- Foot of a hi-hat column; houses the return spring round a 6 mm rod.
- Datum: top of the pedal's head, heights upward. The head is tapped M18 x 1.5, 13 mm deep.
- Tube, 35 mm outside, 32 mm bore: starts at 60.
- Hand-turned sleeve: M30 x 2 thread, 18.5 mm long, then 35.5 mm bore. Its foot travels 0 to 14. A 4 mm stop pin sits 25 above its foot, reaching in to radius 16; a ball plunger sits 44 above.
- Lower spring seat, 21.6 mm: two 4 mm side pins reach the sleeve, at 20.5 to 34.5.
- Spring: 20 mm outside.
- Upper seat, 26.7 mm: underside at 129, must stop at 94 under 370 N.
- Rod bush: 10 mm, from -12 to 13, with a 12.8 mm flange 2 mm thick at its foot and a 10.4 mm barb on top, which reaches 15.1.
- A dropped inner tube lands at 141.
- Removable with a spanner. 400 a year.

One turned piece can guide the spring, carry the sleeve and hold the tube, all on one axis. I use aluminium 6061-T6, hard anodised 25 µm because the sleeve's thread and the spring seats rub on it.

- The foot is threaded M18 x 1.5, with 24 mm flats just above for the spanner.
- The M30 x 2 thread runs from 10 to 31. Two slots, 4.4 mm wide, cross it and give the pins their 14 mm of travel.
- A 35 mm collar from 41 to 60 stops the sleeve's pin. Its four flutes, 0.5 mm deep, catch the plunger every quarter turn.
- The 22 mm bore leaves 1 mm round the spring, which keeps it from buckling. At 94 it opens to 27 mm, and the step is the end stop: 370 N / 180 mm² = 2.1 MPa.
- A 31.7 mm spigot, 81 mm long, gives the bonded tube a long, straight seat.

The model, in FreeCAD:

```python
"""Barrel."""

import FreeCAD as App
import Part
from FreeCAD import Vector

PLAY = 0.2
TUBE_PLAY = 0.3
EDGE = 0.5
PITCH = {3: 0.5, 4: 0.7, 5: 0.8, 6: 1, 8: 1.25, 10: 1.5, 12: 1, 18: 1.5, 30: 2}
DOWEL_D = 4
HEAD_Z, HEAD_T = 110, 13
HEAD_TOP = HEAD_Z + HEAD_T
HEAD_THREAD = 18
STROKE = 35
BARREL_FOOT = HEAD_Z + 1
SLEEVE_Z = 127
SLEEVE_HOLE_D = 4
SLEEVE_PIN_Z = 25
SLEEVE_THREAD_D = 30
SLEEVE_THREAD = 18.5
TENSION = (HEAD_TOP - SLEEVE_Z, 10)  # the sleeve's travel, for a preload of 31 to 53 N
FLUTES, FLUTE_D, FLUTE_DEPTH = 4, 4, 0.5  # the plunger clicks into them
BARREL_THREAD_TOP, BARREL_WAIST_D, BARREL_FLOOR, BARREL_BORE = 154, 27, 136, 22
BARREL_COLLAR = SLEEVE_Z + SLEEVE_PIN_Z + SLEEVE_HOLE_D / 2 + TENSION[1]  # stops the sleeve's pin
FLATS_AF, FLATS_L = 24, 10  # with the sleeve wound up, a spanner here takes barrel, tube, rod and spring off the head as one
BUSH_D, BUSH_FLANGE_D, BUSH_FLANGE_T = 10, 13, 2  # the rod's rubber up-stop drives the flange home at each return
LIFTER_Z, LIFTER_T = SLEEVE_Z + SLEEVE_THREAD + DOWEL_D / 2, 9  # lower spring seat
SPRING_Z = LIFTER_Z + LIFTER_T / 2
SPRING_L = 100
PISTON_Z = SPRING_Z + SPRING_L
PISTON_BORE = 27
BARREL_TOP = 264  # a dropped inner tube lands here
LOWER_D = 35
WALL = 1.5
LOWER_Z = 183

foot, floor, thread, collar, tube, step, top = (z - HEAD_TOP for z in (
    BARREL_FOOT, BARREL_FLOOR, BARREL_THREAD_TOP, BARREL_COLLAR, LOWER_Z, PISTON_Z - STROKE, BARREL_TOP))
spigot_d = LOWER_D - 2 * WALL - TUBE_PLAY
pitch = PITCH[HEAD_THREAD]
root_d = HEAD_THREAD - 1.5 * pitch

# Half section, as (diameter, height)
section = [
    # A threaded end with its lead-in and a relief of two pitches.
    (root_d, foot),
    (HEAD_THREAD, foot + 0.75 * pitch),
    (HEAD_THREAD, -2 * pitch),
    (root_d, -2 * pitch),
    (root_d, 0),
    # Waist, sleeve thread and collar
    (BARREL_WAIST_D, 0),
    (BARREL_WAIST_D, FLATS_L),
    (SLEEVE_THREAD_D - 2, FLATS_L),
    (SLEEVE_THREAD_D, FLATS_L + 1),
    (SLEEVE_THREAD_D, thread),
    (BARREL_WAIST_D, thread),
    (BARREL_WAIST_D, collar),
    (LOWER_D, collar),
    (LOWER_D, tube),
    # Spigot
    (spigot_d, tube),
    (spigot_d, top - EDGE),
    (spigot_d - 2 * EDGE, top),
    # Bores, from the top down
    (PISTON_BORE, top),
    (PISTON_BORE, step),
    (BARREL_BORE, step),
    (BARREL_BORE, floor),
    (BUSH_D, floor),
    (BUSH_D, foot + BUSH_FLANGE_T),
    (BUSH_FLANGE_D, foot + BUSH_FLANGE_T),
    (BUSH_FLANGE_D, foot),
]
points = [Vector(d / 2, 0, z) for d, z in section]
profile = Part.Face(Part.makePolygon(points + points[:1]))
body = profile.revolve(Vector(0, 0, 0), Vector(0, 0, 1), 360)

flats = [
    Part.makeBox(LOWER_D, LOWER_D, FLATS_L, Vector(x, -LOWER_D / 2, 0))
    for x in (FLATS_AF / 2, -FLATS_AF / 2 - LOWER_D)
]
flute = Part.makeCylinder(
    FLUTE_D / 2, tube - collar, Vector(LOWER_D / 2 + FLUTE_D / 2 - FLUTE_DEPTH, 0, collar))
flutes = [
    flute.rotated(Vector(0, 0, 0), Vector(0, 0, 1), (180 + 360 * i) / FLUTES)
    for i in range(FLUTES)
]
slot_w = DOWEL_D + 2 * PLAY
r = slot_w / 2
low, high = (LIFTER_Z - HEAD_TOP + t for t in TENSION)
x = -LOWER_D
slot_wire = Part.Wire([
    Part.LineSegment(Vector(x, -r, low), Vector(x, -r, high)).toShape(),
    Part.Arc(Vector(x, -r, high), Vector(x, 0, high + r), Vector(x, r, high)).toShape(),
    Part.LineSegment(Vector(x, r, high), Vector(x, r, low)).toShape(),
    Part.Arc(Vector(x, r, low), Vector(x, 0, low - r), Vector(x, -r, low)).toShape(),
])
lifter_slot = Part.Face(slot_wire).extrude(Vector(2 * LOWER_D, 0, 0))

result = body.cut(flats).cut(flutes).cut(lifter_slot).removeSplitter()
Part.show(result)
```
